The magnets of our thruster motor need a ring round them that carries their flux and spins with them under fresh water, at up to 3,600 rpm.

Measure forward from the shoulder of the aluminium rotor base. The base has a knurled seat 32.05 mm across and 4 mm long there. Twelve arc magnets, 24 degrees each and 1.5 mm thick, lie from 9 to 23 mm on a diameter of 31.94 and are bonded into the ring. They face the stator over a 0.47 mm gap, at about 14.2 mm radius. A fixed cup begins at 26 mm.

Outside, the propeller's hub slips over the ring; it's 40 mm across and needs at least 1.5 mm of wall. Peak torque is 0.35 N m. Four a year.

The ring must be magnetic and live in water, which points to a ferritic stainless steel, 430.

The flux sets the wall. Magnets of about 1.2 T remanence give 1.2 × 1.5 / (1.5 + 0.47) = 0.9 T in the gap. Each pole is 6 mm wide there, and half its flux turns each way. In a 2 mm wall that makes 0.9 × 3 / 2, about 1.35 T, which 430 still carries. A 1.5 mm wall would need 1.8 T and saturate. So the ring is 36 mm outside and 32 inside, and the propeller's hub keeps nearly 2 mm.

The 32 mm bore is 0.05 under the knurled seat, a press fit. Peak torque puts only 0.35 / 0.016 = 22 N round it. The ring is 24.5 mm long, so it covers the magnets and stops 1.5 mm short of the fixed cup. It's turned and bored from tube. The mouth has 0.5 mm chamfers inside and out; the inner one leads in the magnets.

CAD program (OpenSCAD, mm):

```openscad
// Rotor ring. Z runs aft along the shaft and the rotor base's shoulder lies at z = 32, so a point at z is 32 - z forward of it.

$fn = 96;

rotor_shoulder = 32;
ring_d = 36;
ring_bore = 32;
ring_front = 7.5;
ring_edge = 0.5;

// Revolves (radius, z) points about Z.
module turned(profile) {
    rotate_extrude()
        polygon(profile);
}

turned([
    [ring_bore / 2, ring_front + ring_edge],
    [ring_bore / 2 + ring_edge, ring_front],
    [ring_d / 2 - ring_edge, ring_front],
    [ring_d / 2, ring_front + ring_edge],
    [ring_d / 2, rotor_shoulder],
    [ring_bore / 2, rotor_shoulder]
]);
```
